Robot head skeleton, five a year. Datum: level with the neck pivot, 27 behind it; x left, y back, z up.

- Neck plate, top z 23: M4 threads (±20, ±20), 5 mm peg holes (±20, -6).
- Jaw: 5 mm pivot screws with M4 ends along x at y -15, z 25; bearing faces x ±41.6. A 10 mm wide lever rises from the hinge at x 42.5 to 48.5 and leans forward; stop it at 12°. Stall 2.1 N m.
- Jaw servo, standard: shaft y 36, z 49, lugs on x 30.
- Eye servo, micro: shaft y -8, z 78, lugs on x -30.
- M3 shell screws: face (±56, -34, 36), (±15, -46, 128); skull (±15, 64, 31), (±15, 64, 102).
- Eye unit, seat z 27: M3 (±22, -47), 4.8 mm pegs (±14, -66).
- 40 mm speaker facing down, y -73, closed behind.
- Seven cables rise near (-6, 30).

Forehead shove: 50 N.

So many seats at odd places and angles would mean a dozen brackets in metal. Sintered in PA12 they are one piece, and their positions to each other come from the print.

A 4 mm floor lies on the neck plate and two 5 mm cheeks stand on it, outer faces at x ±30, where both servos' lugs bear. Beams join the cheeks front and back and carry six of the eight shell screws. Windows lighten the cheeks. The shove acts about 77 mm above the seat, so each pair of neck screws sees 50 x 77 / 40 = 96 N.

Two pegs under the floor locate the head. One is relieved, so a small error in their spacing doesn't jam them. The lower face seats are a round and a slotted cup for the same reason.

Bosses at x ±41.2 leave the jaw 0.4 mm of play a side, and a lug meets its lever at 12°. The speaker's box is built in with 2 mm walls. Beside the cable opening stands a saddle to tie the leads to.

CAD program (CadQuery, mm):

```python
"""Head frame. Floor, two cheeks and their cross beams, with the seats of servos, jaw and shells, the speaker's closed box, the jaw's stop and the harness's saddle."""

import math
import cadquery as cq

EYE_Z = 62
CLEARANCE = {2: 2.4, 2.5: 2.9, 3: 3.4, 4: 4.5, 5: 5.5}
INSERT_LENGTH = {2: 3, 3: 5, 4: 6}
TAPPING_PILOT = 1.7
TAPPING_SEAT = 5.5
SERVO_ENDS = (-10, 30)
SERVO_WIDE = 20
SERVO_HOLES = [(x, y) for x in (-14, 34) for y in (-5, 5)]
SERVO_HORN = 18.5
SERVO_PLAY = 0.3
LEAD_NOTCH = 3.2
MICRO_ENDS = (-6, 16.5)
MICRO_WIDE = 12
MICRO_HOLES = [(-8.75, 0), (19.25, 0)]
MICRO_ARM = 14
BUSH_LONG = 6
BUSH_FLANGE = (10, 0.9)
LEAD_IN, PEG_HOLE, PILOT_PLAY, PILOT_STRAY = 0.4, 5, 0.2, 0.5
YOKE_UNDER = 16.5
YOKE_T = 6.5
HEAD_SCREWS, HEAD_PEGS = [(x, y) for x in (-20, 20) for y in (-20, 20)], [(-20, -6), (20, -6)]
LEAD_D = 2.5
HEAD_BUNDLE = 3 * LEAD_D
SADDLE_BACK = 3
SADDLE_HIGH = 5
OVERRUN = 2  # degrees from the open jaw to its stop
FLOOR_Z, FLOOR_T = YOKE_UNDER + YOKE_T, 4
FLOOR_TOP, CHEEK_X, CHEEK_T = FLOOR_Z + FLOOR_T, 30, 5
FLOOR_NOSE = [(22, -72), (22, -58), (CHEEK_X, -52)]
CHEEK_OUTLINE = [(-28, 23), (66, 23), (74, 38), (74, 62), (64, 108), (40, 116), (-46, 134), (-46, 122), (-28, 104)]
CHEEK_WINDOWS = {1: [[(-20, 38), (12, 38), (12, 98), (-20, 98)], [(22, 68), (62, 68), (55, 98), (22, 104)]],
                 -1: [[(-20, 38), (12, 38), (12, 62), (-20, 62)], [(22, 38), (63, 38), (63, 62), (55, 98), (22, 104)]]}
CABLE_HOLE, HEAD_SADDLE, SPEAKER_LEAD_HOLE = ((-14, 6), (22, 40)), (-6, 30), (-9, -59)
FACE_SCREWS = [(side * x, y, z) for x, y, z in ((56, -34, 36), (15, -46, 128)) for side in (-1, 1)]
FACE_BOSS, FACE_CUP, FACE_SCREW_HOLE = 9, (12.4, 2.5), 3.8
SKULL_SEAT_Y, SKULL_SCREWS, LUG_T = 64, [(side * 15, z) for z in (31, 102) for side in (-1, 1)], 4
JAW_Y = -15
JAW_Z = 25
JAW_RANGE = (0, 10)
JAW_LEVER_WIDE, JAW_STOP_SPAN = 10, (38, 46)
JAW_SERVO_Y, JAW_SERVO_Z = 36, 49
CARRIER_X = CHEEK_X + SERVO_HORN  # the arms' outer faces, in line with the servo's horn
JAW_PLAY = 0.4
JAW_BOSS_X = CARRIER_X - BUSH_LONG - BUSH_FLANGE[1] - JAW_PLAY
SPEAKER_Y, SPEAKER_SIZE, SPEAKER_SCREWS, SPEAKER_BOX = -73, 40, 33, (43, 19.5, 2)  # it faces down into the mouth; the box: width, depth and wall
EYE_BASE_SCREWS = [(-22, -47), (22, -47)]
EYE_BASE_PEGS = [(-14, -66), (14, -66)]
TILT_LEVER, TILT_SERVO_Y = 30, -8
TILT_SERVO_Z = EYE_Z + TILT_LEVER - MICRO_ARM


def block(xs, ys, zs):
    size = [b - a for a, b in (xs, ys, zs)]
    return cq.Workplane("XY").box(*size, centered=False).translate((xs[0], ys[0], zs[0]))


def rods(place, points, d, length):
    return place.pushPoints(points).circle(d / 2).extrude(length)


def peg(length, relieved=False):
    """A locating peg that points down. For two round holes the second is relieved, so that their pitch may stray."""
    r = (PEG_HOLE - PILOT_PLAY) / 2
    body = cq.Workplane("XY").circle(r).extrude(-length).faces("<Z").chamfer(LEAD_IN)
    if relieved:
        body = body.intersect(block((-r / 3, r / 3), (-PEG_HOLE, PEG_HOLE), (-length - 1, 1)))
    return body


def pilot_seats(middle, way, reach, d, depth):
    """Two seats in a row along x: the first is round and the second a slot, so that their pitch may stray."""
    mouth = cq.Workplane(cq.Plane(middle, (1, 0, 0), way))
    first, second = [(-reach, 0)], [(reach, 0)]
    wide = d + 2 * LEAD_IN
    seats = rods(mouth, first, d, depth)
    seats = seats.union(mouth.pushPoints(second).slot2D(2 * PILOT_STRAY + d, d).extrude(depth))
    seats = seats.union(mouth.pushPoints(first).circle(wide / 2).extrude(LEAD_IN, taper=45))
    return seats.union(mouth.pushPoints(second).slot2D(2 * PILOT_STRAY + wide, wide).extrude(LEAD_IN, taper=45))


def insert_seats(place, points, d, way=1):
    """Seats for heat-set inserts, with room for the screw's tip."""
    seats = rods(place, points, d + 1, way * INSERT_LENGTH[d])
    return seats.union(rods(place, points, d + 0.3, way * (INSERT_LENGTH[d] + 2.5)))


def servo_window(place, ends, wide, depth):
    return (
        place.moveTo(sum(ends) / 2, 0)
        .rect(ends[1] - ends[0] + 2 * SERVO_PLAY, wide + 2 * SERVO_PLAY)
        .extrude(depth)
        .edges("|X")
        .fillet(0.6)
    )


def saddle(bundle, foot):
    """A hollow-faced post that a cable tie draws the bare leads against; a rib at its top keeps the tie on."""
    r, front, back = bundle / 2, 0.3 * bundle, bundle / 2 + SADDLE_BACK
    post = block((front, back), (-r, r), (-foot, SADDLE_HIGH - 1)).edges("|Z and >X").fillet(2)
    rib = block((front, back + 1), (-r - 1, r + 1), (SADDLE_HIGH - 1, SADDLE_HIGH)).edges("|Z and >X").fillet(3)
    leads = cq.Workplane("XY", origin=(0, 0, -foot)).circle(r).extrude(foot + SADDLE_HIGH)
    return post.union(rib).cut(leads)


def both_halves(half):
    return half + [(-x, z) for x, z in half[::-1]]


SPEAKER_Z = FLOOR_Z - SPEAKER_BOX[1]

(wide, deep, wall), lean = SPEAKER_BOX, math.radians(JAW_RANGE[1] + OVERRUN)
floor = cq.Workplane("XY", origin=(0, 0, FLOOR_Z))
frame = floor.polyline(both_halves([*FLOOR_NOSE, (CHEEK_X, SKULL_SEAT_Y)])).close().extrude(FLOOR_T)

for side in (-1, 1):
    inner = cq.Workplane("YZ", origin=(side * (CHEEK_X - CHEEK_T), 0, 0))
    frame = frame.union(inner.polyline(CHEEK_OUTLINE).close().extrude(side * CHEEK_T))
    for window in CHEEK_WINDOWS[side]:
        frame = frame.cut(inner.polyline(window).close().extrude(side * CHEEK_T).edges("|X").fillet(5))
    root = cq.Workplane("YZ", origin=(side * (CHEEK_X - 3), 0, 0))
    frame = frame.union(rods(root, [(JAW_Y, JAW_Z)], 13, side * (JAW_BOSS_X - CHEEK_X + 3)))
    tip = cq.Workplane("YZ", origin=(side * JAW_BOSS_X, 0, 0))
    frame = frame.cut(insert_seats(tip, [(JAW_Y, JAW_Z)], 4, -side))

for x, y, z in FACE_SCREWS[:2]:
    side = math.copysign(1, x)
    arm = (
        cq.Workplane("XZ", origin=(0, y, 0))
        .polyline([(side * 25, FLOOR_Z), (side * 50, FLOOR_Z), (x + side * 5, z - 5), (x + side * 5, z + 5), (side * 25, z + 5)])
        .close()
        .extrude(-LUG_T - 2)
    )
    cup = (
        cq.Workplane("XZ", origin=(x, y + LUG_T + 2, z))
        .slot2D(2 * PILOT_STRAY + FACE_CUP[0], FACE_CUP[0])
        .extrude(LUG_T + 2 + FACE_CUP[1])
    )
    frame = frame.union(arm).union(cup)
x, y, z = FACE_SCREWS[1]
frame = frame.cut(pilot_seats((0, y - FACE_CUP[1], z), (0, 1, 0), x, FACE_BOSS + PILOT_PLAY, FACE_CUP[1]))

stop = [(JAW_Y - JAW_LEVER_WIDE / 2 / math.cos(lean) - (level - JAW_Z) * math.tan(lean), level) for level in JAW_STOP_SPAN]
frame = frame.union(
    cq.Workplane("YZ", origin=(CARRIER_X + 1, 0, 0))
    .polyline([*stop, (y, JAW_STOP_SPAN[1]), (y, z - 5), (y + LUG_T + 2, z - 5)])
    .close()
    .extrude(-BUSH_LONG - 2)
)

_, y, z = FACE_SCREWS[2]
frame = frame.union(block((-CHEEK_X, CHEEK_X), (y, y + LUG_T + 2), (z - 6, z + 5)))
for z in sorted({z for _, z in SKULL_SCREWS}):
    frame = frame.union(block((-CHEEK_X, CHEEK_X), (SKULL_SEAT_Y - 9, SKULL_SEAT_Y), (z - 5, z + 4.5)))

speaker = cq.Workplane("XY", origin=(0, SPEAKER_Y, SPEAKER_Z))
chamber = cq.Workplane("XY", origin=(0, SPEAKER_Y, SPEAKER_Z + TAPPING_SEAT))
frame = frame.union(speaker.rect(wide, wide).extrude(deep + wall).edges("|Z").fillet(2 * wall))
frame = frame.cut(
    chamber.rect(wide - 2 * wall, wide - 2 * wall).extrude(deep - TAPPING_SEAT).edges("|Z").fillet(wall)
)
frame = frame.cut(speaker.circle((SPEAKER_SIZE - 4) / 2).extrude(TAPPING_SEAT))
frame = frame.cut(
    speaker.rarray(SPEAKER_SCREWS, SPEAKER_SCREWS, 2, 2).circle(TAPPING_PILOT / 2).extrude(TAPPING_SEAT)
)

frame = frame.cut(block(*CABLE_HOLE, (FLOOR_Z, FLOOR_TOP)).edges("|Z").fillet(4))
post = saddle(HEAD_BUNDLE, FLOOR_T).rotate((0, 0, 0), (0, 0, 1), 90).translate((*HEAD_SADDLE, FLOOR_TOP))
bridge = block(
    [HEAD_SADDLE[0] + side * HEAD_BUNDLE / 2 for side in (-1, 1)],
    (HEAD_SADDLE[1] + HEAD_BUNDLE / 2 + 0.5, CABLE_HOLE[1][1] + 1),
    (FLOOR_Z, FLOOR_TOP),
)
frame = frame.union(post.union(bridge))
frame = frame.cut(rods(floor, [SPEAKER_LEAD_HOLE], LEAD_D + 0.3, FLOOR_T))

for point, relieved in zip(HEAD_PEGS, (False, True)):
    frame = frame.union(peg(4, relieved).translate((*point, FLOOR_Z)))
x, y = EYE_BASE_PEGS[1]
frame = frame.cut(pilot_seats((0, y, FLOOR_TOP), (0, 0, -1), x, PEG_HOLE, 2.6))
frame = frame.cut(rods(floor, HEAD_SCREWS, CLEARANCE[4], FLOOR_T))
for point in FACE_SCREWS:
    frame = frame.cut(cq.Workplane("XZ", origin=point).circle(FACE_SCREW_HOLE / 2).extrude(-LUG_T - 2))
frame = frame.cut(insert_seats(cq.Workplane("XZ", origin=(0, SKULL_SEAT_Y, 0)), SKULL_SCREWS, 3))
frame = frame.cut(rods(floor, EYE_BASE_SCREWS, CLEARANCE[3], FLOOR_T))

jaw_servo = cq.Workplane("YZ", origin=(CHEEK_X, JAW_SERVO_Y, JAW_SERVO_Z))
notch_end = SERVO_ENDS[0] - LEAD_NOTCH / 2
frame = frame.cut(servo_window(jaw_servo, SERVO_ENDS, SERVO_WIDE, -CHEEK_T))
frame = frame.cut(
    jaw_servo.pushPoints([(notch_end / 2, 0)]).slot2D(LEAD_NOTCH - notch_end, LEAD_NOTCH).extrude(-CHEEK_T)
)  # lets the servo's lead through
frame = frame.cut(rods(jaw_servo, SERVO_HOLES, 4, -CHEEK_T))

tilt_servo = cq.Workplane("YZ", origin=(-CHEEK_X, TILT_SERVO_Y, TILT_SERVO_Z))
frame = frame.union(rods(tilt_servo, MICRO_HOLES, 4.6, TAPPING_SEAT))
frame = frame.cut(servo_window(tilt_servo, MICRO_ENDS, MICRO_WIDE, TAPPING_SEAT))
frame = frame.cut(rods(tilt_servo, MICRO_HOLES, TAPPING_PILOT, TAPPING_SEAT))

result = frame
```
